In a plunger gauge, one cross pin stops the 4.99 mm spindle from turning, takes the pull of its return spring and ends its upward stroke. Measured from the spindle's axis, the spring's 0.32 mm wire hooks on at 5.4 mm, and a fixed leg with a 2.1 mm slot stands from 8.3 to 9.5 mm on the same side. On the other side the pin must meet the end of a fixed guide, a ring of 5.2 mm inside and 6.7 mm outside diameter round the spindle, when the pin's own axis is 1.5 to 2 mm short of it. The spring pulls up to 1.5 N, fingers twisting the spindle put 5.6 N on the pin at the slot, and the stop may be hit at 1 m/s. The pin goes in from the side away from the slot, once the spindle is in its case. Yearly need: 8,000.

Three jobs sit along one stainless steel 304 pin, cold headed, with thread and groove rolled.

The shank is 2 mm, which leaves 0.1 mm of play in the slot, and it reaches 0.3 mm past the leg. A groove 1.6 mm in diameter and 0.6 mm wide keeps the spring's hook in place at 5.4 mm. It is also the weakest section: 5.6 N at 3.8 mm makes 21 N mm, or 53 MPa, which 304 carries easily.

An M2.5 thread holds the pin in the spindle. It is larger than the shank, so the shank passes through the tapped hole first. A 90° cone under the head seats in the spindle's surface.

The head is 3.5 mm across and stands 1.5 mm proud, enough to cover the guide's end ring; it stops the pin's axis 1.75 mm short of it. A 1.5 mm hexagon socket, 1 mm deep, lets a bent key turn it inside the case.

CAD program (CadQuery, mm):

```python
"""Guide pin. Screwed through the spindle from the free side; its shank carries the spring's hook and runs in the slot, its head is the upper stop.

The origin is on the spindle's surface, under the head; the pin screws in toward -z, and the spindle's axis crosses it at z = -SPINDLE_D / 2."""

import math

import cadquery as cq

LAPPED = 0.01
BORE = 5
SPINDLE_D = BORE - LAPPED
PIN_D = 2
PIN_THREAD = 2.5
PIN_PITCH = 0.45
PIN_HEAD = (3.5, 1.5)
PIN_SOCKET = (1.5, 1)
HOOK_GROOVE = (1.6, 0.6)
GUIDE_T = 1.2
LEG_X = 8.3
SPRING_X = 5.4


def steps(start, *lengths):
    """The outline of a stepped shaft from (diameter, where it ends)."""
    outline = []
    for d, end in lengths:
        outline += [(d, start), (d, end)]
        start = end
    return outline


def section(outline, bore=0):
    """The half section inside a turned outline, down to a through bore; bore None: the outline is closed."""
    inside = [] if bore is None else [(bore, outline[-1][1]), (bore, outline[0][1])]
    return cq.Workplane("XZ").polyline([(d / 2, z) for d, z in outline + inside]).close()


def seated(head_d, z, thread, pitch, end):
    """A rolled thread from `end`, its plain neck, and the cone under a head that begins at z."""
    neck = thread - 0.65 * pitch
    foot = z - (head_d - neck) / 2
    return steps(end, (thread, foot - pitch), (neck, foot)) + [(head_d, z)]


PIN_TIP, PIN_THREAD_END, HOOK_Z = -SPINDLE_D / 2 - LEG_X - GUIDE_T - 0.3, 0.2 - SPINDLE_D, -SPINDLE_D / 2 - SPRING_X
GUIDE_PIN = (steps(PIN_TIP, (PIN_D, HOOK_Z - HOOK_GROOVE[1] / 2), (HOOK_GROOVE[0], HOOK_Z + HOOK_GROOVE[1] / 2), (PIN_D, PIN_THREAD_END))
             + seated(PIN_HEAD[0], 0, PIN_THREAD, PIN_PITCH, PIN_THREAD_END) + [PIN_HEAD])

socket = (
    cq.Workplane("XY", origin=(0, 0, PIN_HEAD[1]))
    .polygon(6, PIN_SOCKET[0] / math.cos(math.pi / 6))
    .extrude(-PIN_SOCKET[1])
)

result = section(GUIDE_PIN).revolve(360, (0, 0), (0, 1)).cut(socket)
```
